Wanted: the impeller of a small water jet that drives a rescue buoy.

Datum: a shoulder on the shaft, forward (toward the intake) positive. Sizes in mm.
- Shaft: 7.97 in diameter ahead of the shoulder, M6 behind it. A washer and lock nut clamp the impeller against the shoulder; the washer's face lies at −5.
- Drive pin: 3 in diameter, 14 long, across the shaft at +24. It carries torque only.
- Ring round the impeller: bore 56.6, from −5.5 to +27.5.
- Fixed hub behind: 22 in diameter, ending at −6.5.
- Flow about 12 litres a second at 11,500 rpm; must also run astern.
- Torque 1.25 N·m, 2 N·m peak; thrust 130 N.
- Sea water with some sand.
- 1,200 a year.

Three blades on a 22 mm hub, which continues the fixed hub behind, fill the ring to 56 mm and leave a tip gap of 0.3 mm. The free annulus is 2,080 mm², so 12 litres a second pass at 5.8 m/s. A pitch of 50 mm advances 9.6 m/s at 11,500 rpm; the difference gives the blades their lift.

The blades are 13.5 mm long along the axis, with a straight gap 7 mm wide between each two. Through it a cutter reaches them from both ends, so the part is turned from aluminium 6061 bar, milled and anodised. The roots are filleted and thicker than the tips.

A 5 mm web, bored 6.1 mm, is clamped against the shoulder. Two slots in the nose take the pin's ends, with 0.5 mm left under the pin so that thrust never reaches it. At 2 N·m each end presses with 182 N on about 9 mm², or 20 MPa.

The model, in build123d:

```python
"""Impeller. Three right-handed blades of one pitch; two slots in the nose take the drive pin's plain ends.
It stands on its aft end: z = 0 lies at -5 from the shoulder, and +z is forward."""

import math
from build123d import *

IMPELLER_D = 56
HUB_D = 22
BLADES, PITCH, BLADE_ROOT, BLADE_TIP, BLADE_L, BLADE_GAP = 3, 50, 3.2, 1.8, 13.5, 7  # the bevels leave the tips an edge of 0.4
ROOT_FILLET = (3.3, 4.2)  # radial and axial
HUB_END = 7.75
NOSE_L = 3
PIN_D = 3
PIN_SLOT = 5
IMPELLER_L, IMPELLER_WEB, WEB_BORE = BLADE_L + 2 * HUB_END + NOSE_L, 5, 6.1
SHAFT_D = 8
IMPELLER_BLANK = [
    (HUB_D / 2 - 0.4, 0), (HUB_D / 2, 0.4), (HUB_D / 2, HUB_END), (IMPELLER_D / 2, HUB_END), (IMPELLER_D / 2, HUB_END + BLADE_L),
    (HUB_D / 2, HUB_END + BLADE_L), (HUB_D / 2, IMPELLER_L - NOSE_L), (HUB_D / 2 - NOSE_L, IMPELLER_L)]
IMPELLER_BORE = [(SHAFT_D / 2 + 0.3, IMPELLER_L), (SHAFT_D / 2, IMPELLER_L - 0.3), (SHAFT_D / 2, IMPELLER_WEB), (WEB_BORE / 2, IMPELLER_WEB), (WEB_BORE / 2, 0)]


def meridian(outline):
    """The half section of a round piece, from (radius, z) corners."""
    with BuildSketch(Plane.XZ) as section:
        Polygon(*outline, align=None)
    return section.sketch


UP = (Align.CENTER, Align.CENTER, Align.MIN)
DOWN = (Align.CENTER, Align.CENTER, Align.MAX)


def blade_face():
    """Half a blade's thickness along the axis, from the hub to the tip, as (radius, z)."""
    a, b = ROOT_FILLET
    root = [(HUB_D / 2 + a * (1 - math.cos(t)), BLADE_ROOT / 2 + b * (1 - math.sin(t))) for t in (math.radians(5 * k) for k in range(19))]
    return [*root, (IMPELLER_D / 2 + 1, BLADE_TIP / 2)]


blank, face, span = meridian([*IMPELLER_BLANK, *IMPELLER_BORE]), blade_face(), PITCH / BLADES
start = Pos(0, 0, HUB_END + BLADE_L / 2 - span / 2) * Rot(0, 0, -180 / BLADES)
with BuildPart() as blade:
    with BuildSketch(Plane.XZ):
        with BuildLine():
            for k in (1, -1):
                root = [(r, k * z) for r, z in face[3:-1:3]]
                Spline(root)
                Polyline(root[-1], (face[-1][0], k * face[-1][1]), (face[-1][0], 0))
                Polyline(root[0], (HUB_D / 2 - 1, k * (face[0][1] + 2)), (HUB_D / 2 - 1, 0))
        make_face()
    sweep(path=Edge.make_helix(PITCH, span, HUB_D / 2), is_frenet=True)
with BuildPart() as impeller:
    Cylinder(HUB_D / 2, IMPELLER_L, align=UP)
    with PolarLocations(0, BLADES):
        add(blade.part.moved(start))
    with BuildSketch():
        with PolarLocations(HUB_D / 2 - 0.3 + 15, BLADES, start_angle=180 / BLADES):
            SlotOverall(30, BLADE_GAP)
    extrude(amount=IMPELLER_L, mode=Mode.SUBTRACT)
    revolve(blank, Axis.Z, mode=Mode.INTERSECT)  # the blank's faces bevel the blades' edges
    with Locations((0, 0, IMPELLER_L)):
        Box(HUB_D + 2, PIN_D + 0.2, PIN_SLOT, align=DOWN, mode=Mode.SUBTRACT)

result = impeller.part
```
